Along the left side of a floor scrubber, as seen from the front, this cover continues the bumper rearward, hides the wheels and must come away when a brush is changed. Sizes are mm outboard of the centre line (x), rearward (y) and above the floor (z). The bumper ends at y -190, with its side at x 350, its lower edge at z 30 and its top at z 120. Two steel brackets, 50 wide, support the cover at y -105 and 105. Each is held on the bumper's frame by a thumb screw at x 293, and comes off with the cover. Their upright legs have outer faces at x 346, from z 56 to 86, and slope inward above. Switch screws inside reach x 323 and the bumper's frame x 326. The body above ends at z 176, and behind y 118 at z 153. The cover moves back 25 mm with the bumper and takes pushes of 100 N, kicks and floor water. The yearly need is 400.

It is a long, open shell that gets kicked, so I form it from 3 mm ABS: tough, cheap to replace, and made in a simple female tool at 400 a year. It is then routed to outline and painted.

The main wall stands at x 349, which puts its inside on the brackets' faces at 346 for bonding. Above, it leans in to x 333 and then turns into a ledge that ends at x 306. These two folds stiffen the long edge and cover the moving frame. The top line climbs about 22 mm over its length.

The front edge leaves a seam of 2.5 mm to the bumper. The lower edge runs about 30 mm above the floor, and from y 250 it sweeps up to z 124 at the tail, so the heel clears a kerb or ramp edge. The highest point, near the tail, is at about z 145. That is some 8 mm below the body's lowest edge, so the cover can slide with the bumper.

CAD program (build123d, mm):

```python
"""Left skirt, as seen from the front. The sizes draw the right one, which is then mirrored, so outboard is -x in the result."""

from functools import cache
from build123d import *

GLUE_LINE = 0.1
BUMPER_WALL = 3
SKIRT_WALL = 3
SEAM = 2.5
BUMPER_X = 350
BUMPER_END_Y = -190
BUMPER_Z = 30
BUMPER_CREASE_Z = 90
BUMPER_CHAMFER = 17
LEDGE_X = 306
SKIRT_END_Y, SKIRT_HEEL_Y, SKIRT_RISE = 326, 250, 24
CARRIER_Z = 111
SLIDE_T = 6
BUMPER_TOP = CARRIER_Z + SLIDE_T + GLUE_LINE + BUMPER_WALL
SKIRT_ROWS = [[(x, y, z + rise * k) for k, y in enumerate((BUMPER_END_Y - 6, SKIRT_END_Y + 8))] for x, z, rise in (
    (BUMPER_X - 1, 20, 0), (BUMPER_X - 1, BUMPER_CREASE_Z, SKIRT_RISE + 10), (BUMPER_X - BUMPER_CHAMFER, BUMPER_TOP + 0.5, SKIRT_RISE), (LEDGE_X - 8, BUMPER_TOP + 2.5, SKIRT_RISE))]
SKIRT_FACETS = [(a[0], a[1], b[1], b[0]) for a, b in zip(SKIRT_ROWS, SKIRT_ROWS[1:])]
SKIRT_RIM = [(BUMPER_END_Y + SEAM, BUMPER_Z), (SKIRT_HEEL_Y, BUMPER_Z - 2), (SKIRT_END_Y, 124), (SKIRT_END_Y - 22, 155), (BUMPER_END_Y + SEAM, 155)]


def outline(points, radius=0):
    """A face within the points, its corners rounded by radius."""
    area = sum(a[0] * b[1] - b[0] * a[1] for a, b in zip(points, [*points[1:], points[0]]))
    face = Face(Wire.make_polygon(points if area > 0 else points[::-1]))
    return face.fillet_2d(radius, face.vertices()) if radius else face


def pad(face, start, end, plane=Plane.XY, mode=Mode.ADD):
    """Extrudes a face on a plane from start to end along its normal."""
    extrude(plane.offset(start) * face, amount=end - start, dir=plane.z_dir, mode=mode)


def is_flat(points):
    a, b, c, *others = map(Vector, points)
    return all(abs((b - a).cross(c - a).normalized().dot(p - a)) < 1e-6 for p in others)


def patch(points):
    """A facet; four corners that are not in one plane give a ruled face."""
    if is_flat(points):
        return Face(Wire.make_polygon(points))
    return Face.make_surface_from_curves(Edge.make_line(points[0], points[1]), Edge.make_line(points[3], points[2]))


def inside_of(facets, wall, heart):
    """The facets one wall nearer to heart, a point in the body; at a corner the large facets count most."""
    around = {}
    for facet in facets:
        size = patch(facet).area ** 0.5
        for k, p in enumerate(facet):
            n = (Vector(facet[k - 1]) - Vector(p)).cross(Vector(facet[(k + 1) % len(facet)]) - Vector(p)).normalized()
            around.setdefault(p, []).append((n if n.dot(Vector(heart) - Vector(p)) > 0 else -n, size))
    moved = {}
    for p, planes in around.items():
        step, total = Vector(), sum(size for _, size in planes)
        for _ in range(80):
            step += sum((n * ((wall - n.dot(step)) * size) for n, size in planes), Vector()) / total
        moved[p] = Vector(p) + step * (wall and wall / max(n.dot(step) for n, _ in planes))
    return [[moved[p] for p in facet] for facet in facets]


def panel(facets, wall, heart):
    """A shell of even wall behind the facets."""
    inner, edges = inside_of(facets, wall, heart), {}
    for a, b in zip(facets, inner):
        for k in range(len(a)):
            edges.setdefault(frozenset((a[k - 1], a[k])), []).append((a[k - 1], a[k], b[k], b[k - 1]))
    rim = [shared[0] for shared in edges.values() if len(shared) == 1]
    inner = [half for a, b in zip(facets, inner) for half in ((b[:3], [b[0], *b[2:]]) if is_flat(a) and not is_flat(b) else (b,))]
    return Solid(Shell([patch(f) for f in (*facets, *inner, *rim)])).fix()


def other_hand(piece):
    with BuildPart() as part:
        add(piece)
        mirror(about=Plane.YZ, mode=Mode.REPLACE)
    return part.part


SIDE_VIEW = Plane.YZ  # x toward the tail, y up, z to the right
KEEP = Mode.INTERSECT


@cache
def skirt_blank():
    return panel(SKIRT_FACETS, SKIRT_WALL, (200, 0, 60))


@cache
def make_right_skirt():
    with BuildPart() as part:
        add(skirt_blank())
        pad(outline(SKIRT_RIM), LEDGE_X, 360, SIDE_VIEW, KEEP)
    return part.part


@cache
def make_left_skirt():
    return other_hand(make_right_skirt())


result = make_left_skirt()
```
